On a demolition robot's turning deck, two upright cheek plates hold the base pin of the arm's largest cylinder. The cylinder's eye is much narrower than the space between them. One of these parts fills the space on each side.

- Cheeks: 15 mm steel plate, inner faces 164 mm apart. The plate's edge is a 55 mm radius about the pin. Two M6 holes for the keeper that holds the pin go through each plate, 35 mm from the pin's axis.
- Cylinder eye: 70 mm wide, 81 mm outside diameter, centred between the cheeks. It must stay central but turn freely.
- Pin: 50 mm, hardened, fixed against turning. It should bear in this part as well as in the cheek.
- Load: 102 kN from the cylinder, shared by the two sides, and reversing.
- Both cheeks and these parts are bored in line once joined.
- Dust and water; 120 pieces a year.

This is a plain sleeve, turned from S355 so that it can be welded to the cheek's inner face. Half the gap is 82 mm and half the eye is 35. A length of 46.5 mm leaves 0.5 mm beside the eye on each side, enough to turn but not to wander.

The bore is turned to 47 mm, and finished to 50 in line with the cheek after welding. Turned to 50 at once, it would leave the boring bar nothing to cut; at 47 the bar has 1.5 mm to take all round. The cheek's designer is asked to cut the plate's hole to 47 mm too. If the pin bears evenly along sleeve and cheek, 51 kN over 50 × 61.5 mm is 17 MPa. On the cheek alone it would be 68.

The outside is 66 mm, a wall of 8 mm once bored. The end face then lies wholly on the 81 mm eye, and 22 mm of cheek remains outside it for the fillet weld. The keeper's two holes would spoil that ring if they went through the cheek: they begin 31.9 mm from the axis, 1.1 mm under the sleeve's edge, and the weld would run across them. The cheek's designer is asked to leave them out of the cut plate, and to have them drilled and tapped after welding, from the outer face and 11 mm deep; the screws reach in only 7 mm. Edges are broken by 0.5 mm; boring cuts the bore's chamfers away, so break its edge beside the eye afterwards.

The part in FreeCAD (millimetres):

```python
"""Deck boss."""

import FreeCAD as App
import Part
from FreeCAD import Vector

PLATE = 10
BIG_PIN = 50
BORING = 3  # left in the bore's diameter, to be cut in line with the cheek after welding
BIG_BOSS_D, BIG_EYE_GAP = 66, 35.5  # the cylinder's 102 kN would bend the solid pin at 300 MPa if it bore in the cheeks alone
FORK_GAP = 4
FORE_IN = 40
CHEEK_IN = FORE_IN + 3 * (PLATE + FORK_GAP)


def sleeve(bore, d, z0, z1, edge=0.5):
    base = Vector(0, 0, z0)
    tube = Part.makeCylinder(d / 2, z1 - z0, base).cut(Part.makeCylinder(bore / 2, z1 - z0, base))
    rims = [e for e in tube.Edges if isinstance(e.Curve, Part.Circle)]
    return tube.makeChamfer(edge, rims)


bore = BIG_PIN - BORING
d = BIG_BOSS_D
length = CHEEK_IN - BIG_EYE_GAP
edge = 0.5

result = sleeve(bore, d, 0, length, edge)
Part.show(result)
```
